A stepper drives the loading drawer of a laboratory plate sealer through a rack. This part sits on the motor shaft and moves the drawer 134 mm each way. Heights count from the motor's mounting face, along the shaft.

- Shaft: 5 mm diameter, ending at 24 mm. From 9 mm upwards it has a flat, 2 mm from the axis. The motor gives at most 0.26 N m.
- Rack: acetal, module 1, 20° pressure angle, from 22 to 28 mm high. Its pitch line is 10 mm from the axis, and its tooth gaps are 0.15 mm wider than half the pitch.
- The drawer's tray moves directly over the rack, at 28 mm.
- A fixed deck lies between 15 and 18 mm. The part, already on its motor, must pass up through a 25 mm hole in it. The fixing to the shaft should stay within reach below the deck.

It runs dry, indoors. Quantity: 1,500 a year.

With the pitch line 10 mm from the axis, module 1 gives 20 teeth and an outside diameter of 22 mm, which passes the 25 mm hole. The push on the rack is at most 0.26 / 0.010 = 26 N. Over the 5.5 mm of shared tooth width, that bends a tooth with about 26 / (5.5 × 1 × 0.32) = 15 MPa.

Brass C360 turns and hobs cleanly and runs dry against acetal. The blank is turned with its hub, then hobbed. The 15 mm hub is smaller than the 17.5 mm root circle, so the hob runs out freely.

The teeth are 6 mm wide and end 0.5 mm under the tray. They are thinned by 0.15 mm, so the mesh does not bind.

The hub reaches 14 mm down through the deck. Its M3 set screw sits 11.5 mm above the motor, on the shaft's flat and in the open gap below the deck. The hub's 5 mm wall holds 4.5 mm of a 5 mm screw, which does not stand out. The bore is 5.02 mm, a close sliding fit.

The part in build123d (millimetres):

```python
"""Pinion. The origin is on the axis at the lower end of the teeth, 21.5 mm above the motor's mounting face; the hub points down to the motor."""

from math import acos, cos, pi, radians, sin, tan
from build123d import *

MODULE, TEETH, BACKLASH, FACE, HUB_D, HUB_L, HUB_SCREW, PINION_BORE = 1, 20, 0.15, 6, 15, 14, 10, 5.02
PITCH_R = MODULE * TEETH / 2
RIGHT = (1, 0, 0)
BACK = (0, 1, 0)
UP = (0, 0, 1)
BELOW = (Align.CENTER, Align.CENTER, Align.MAX)


def on(point, axis=UP, x=None):
    return Plane(point, x or (BACK if axis[0] else RIGHT), axis).location


def holes(points, axis, d, depth):
    """Holes into a face that looks along axis."""
    with Locations(*[on(p, axis) for p in points]):
        Cylinder(d / 2, depth, align=BELOW, mode=Mode.SUBTRACT)


base, root = PITCH_R * cos(radians(20)), PITCH_R - 1.25 * MODULE
involute = lambda r: tan(acos(base / r)) - acos(base / r)
angle = lambda r: (pi * MODULE / 2 - BACKLASH) / (2 * PITCH_R) + involute(PITCH_R) - involute(max(r, base))
flank = [(r * cos(angle(r)), r * sin(angle(r))) for r in (root, base, PITCH_R - 0.3, PITCH_R, PITCH_R + 0.5, PITCH_R + MODULE)]
with BuildSketch() as tooth:
    with BuildLine():
        Polyline((0, 0), *flank[:2])
        Spline(*flank[1:])
        mirror(about=Plane.XZ)
        ThreePointArc(flank[-1], (PITCH_R + MODULE, 0), (flank[-1][0], -flank[-1][1]))
    make_face()
with BuildPart() as pinion:
    with BuildSketch():
        Circle(root)
        with PolarLocations(0, TEETH):
            add(tooth.sketch)
    extrude(amount=FACE)
    Cylinder(HUB_D / 2, HUB_L, align=BELOW)
    holes([(0, 0, FACE)], UP, PINION_BORE, FACE + HUB_L)
    holes([(0, HUB_D / 2, -HUB_SCREW)], BACK, 3, HUB_D / 2)

result = pinion.part
```
